Design the lower end fitting of a small spring unit, which links it to a moving wheel arm. Measured along the unit from the arm's joint, the unit's tubular body starts at 15 mm, with an M12 × 1 internal thread 10 mm deep; a piston comes down to 27.5 mm at full travel. The joint is a 6 mm shoulder screw across a slot 10 mm wide in the arm, and a plain bush, 8 mm outside and 8 mm long, is supplied for it. The unit passes up to 280 N in push or pull while the joint rocks through some degrees. It sits close to a wet floor and takes splashes. Make 1,200 a year.

The load is small, so the slot and the thread set the sizes. I turn the fitting from 14 mm 303 stainless, which cuts freely and needs no coating against splashes.

Two flats bring the eye to 9.6 mm, which leaves 0.2 mm on each side in the slot. The bush bore is reamed to 8 mm and leaves 3 mm of metal on each side at mid-width, and less toward the flats, where the round bar narrows. About 46 mm² remains there, so 280 N gives 6 MPa.

Above the flats, from 13 to 15 mm, the full round remains as a collar, and the body screws down onto it. The M12 × 1 stud is 8 mm long and ends at 23 mm, which keeps it 4.5 mm clear of the piston. A relief at its root lets the thread run out and the collar seat squarely. The eye's lower end is rounded so that it can rock in the slot.

CAD program (OpenSCAD, mm):

```openscad
// Shock eye.

$fn = 96;
eps = 0.01;

LEAD_IN = 0.4;
EYE_D = 14;
EYE_W = 9.6;
EYE_COLLAR = 13;
EYE_BUSH = 8;
BODY_FROM = 15;
STUD_L = 8;

EYE_STUD = BODY_FROM + STUD_L;
EYE_RELIEF = [5.2, BODY_FROM, BODY_FROM + 2.5];  // radius, from, to; the stud is M12 x 1
EYE_OUTSIDE = [
    [5.3, EYE_STUD],
    [6, EYE_STUD - 0.7],
    [6, EYE_RELIEF[2]],
    [EYE_RELIEF[0], EYE_RELIEF[2]],
    [EYE_RELIEF[0], EYE_RELIEF[1]],
    [EYE_D / 2, BODY_FROM]
];
EYE_ROUND = EYE_D / 2 - 2;

// Points of an arc about c, from angle a0 to a1.
function arc(c, r, a0, a1, steps = 24) =
    [for (i = [0 : steps])
        let (a = a0 + (a1 - a0) * i / steps)
        c + r * [cos(a), sin(a)]];

// Revolves a half section (radius, z) about z.
module spin(points) {
    rotate_extrude() polygon(points);
}

// A place whose z axis points out of the work to +x, as a screw's head does.
module seat(x) {
    translate([x, 0, 0]) rotate([0, 90, 0]) children();
}

// A through hole under the seat.
module drill(d, depth) {
    translate([0, 0, -depth - eps]) cylinder(d = d, h = depth + 2 * eps);
}

module lead_in(d, size = LEAD_IN) {
    translate([0, 0, -size - eps])
        cylinder(r1 = d / 2 - eps, r2 = d / 2 + size + eps, h = size + 2 * eps);
}

module flats(width, low, high) {
    for (s = [-1, 1])
        translate([s * (width / 2 + 5), 0, (low + high) / 2])
            cube([10, 30, high - low], center = true);
}

difference() {
    spin(concat(
        [[0, EYE_STUD]],
        EYE_OUTSIDE,
        arc([EYE_D / 2 - EYE_ROUND, -EYE_D / 2 + EYE_ROUND], EYE_ROUND, 0, -90),
        [[0, -EYE_D / 2]]
    ));
    flats(EYE_W, -EYE_D, EYE_COLLAR);
    seat(EYE_W / 2) {
        drill(EYE_BUSH, EYE_W);
        lead_in(EYE_BUSH);
    }
}
```
